Body doors on a fire robot are to be opened without tools, by a hand in a glove. Each door hangs on four fixed M6 studs of stainless steel, and you design the nut that a hand turns on each. A robot has two doors, so we need 480 a year.

Datum: the outer face of the spring washer that lies on the door. Its outside diameter is 12 mm. The stud stands 7.5 mm out from there when the washer is pressed flat. The door's edge is 18 mm from the stud's axis, and the nut should not stick out past it. On the other side, 20 mm away, a raised trim begins that stands 2.5 mm above the datum. Outward there is 30 mm of room. It lives in rain, hose water and heat, and is opened often.

A glove needs something thick to hold, and the door's edge allows 18 mm of radius. I make the head 28 mm in diameter, which stays 4 mm inside the edge and 6 mm clear of the trim.

The head stands on a 16 mm neck, 4 mm long, that covers the whole washer. From there a cone opens to the full diameter at 7 mm, so the grip stands clear of door and trim. Total height is 20 mm, with a 4 mm chamfer on the crown.

A plain round head is too smooth for a wet glove. With a pinch of 50 N and friction of about 0.2, the glove turns it with 2 x 50 x 0.2 x 14 = 280 N mm; a dry hand, at about 0.5, closes it with 700, and some 560 are then needed to open it. A knurl helps the dry hand to close as well as the glove to open, so I cut six flutes along the head instead, 3 mm deep and 8.5 mm wide at the mouth. Thumb and finger lie in opposite flutes and push on their flanks, which at half depth, 12.5 mm from the axis, are 53 degrees steep. Even without friction, a pinch of 50 N then turns the knob with 2 x 50 x tan 53° x 12.5 = 1,660 N mm, nearly three times the 560. A dry hand can close it harder by the same flutes, but there the push counts and not the friction, and opening takes a fifth less than closing.

The M6 thread is blind and 10 mm deep. The stud enters by 7.5 mm at most, so the knob always clamps the door before the stud bottoms. The closed crown keeps water off the stud's end, but the spring washer is no seal, and some can creep in under the neck.

Stainless 303 turns freely and needs no paint, which hands would wear off. On a bare stainless stud its thread can gall and seize, so I have anti-seize paste brushed on the studs' outer ends at assembly, once the studs are fixed, and again whenever they are found dry. The knob is turned from bar and tapped, a driven 10 mm cutter mills the flutes past the neck, and it is parted off. Then the crown is finished in a collet and polished, and the flutes' edges are brushed round, so that they don't cut gloves.

The model, in OpenSCAD:

```openscad
// Door knob.

$fn = 96;
eps = 0.01;

pitch = 1;  // M6

neck_d = 16;
neck_h = 4;
knob_d = 28;
knob_z = 7;  // where the knob reaches its full diameter
height = 20;
chamfer = 4;

flutes = 6;
flute_r = 5;
flute_circle_r = 16;

// Blind threads, drilled three pitches deeper.
module tap(d, depth) {
    translate([0, 0, -eps]) {
        cylinder(d = d, h = depth + eps);
        cylinder(d = d - pitch, h = depth + 3 * pitch + eps);
    }
}

difference() {
    rotate_extrude()
        polygon([
            [0, 0],
            [neck_d / 2, 0],
            [neck_d / 2, neck_h],
            [knob_d / 2, knob_z],
            [knob_d / 2, height - chamfer],
            [knob_d / 2 - chamfer, height],
            [0, height]
        ]);

    // flutes, 3 deep, in which a wet glove finds hold
    for (i = [0 : flutes - 1])
        rotate([0, 0, i * 360 / flutes])
            translate([flute_circle_r, 0, -eps])
                cylinder(r = flute_r, h = height + 2 * eps);

    tap(6, 10);  // runs on a stainless stud with anti-seize paste
}
```
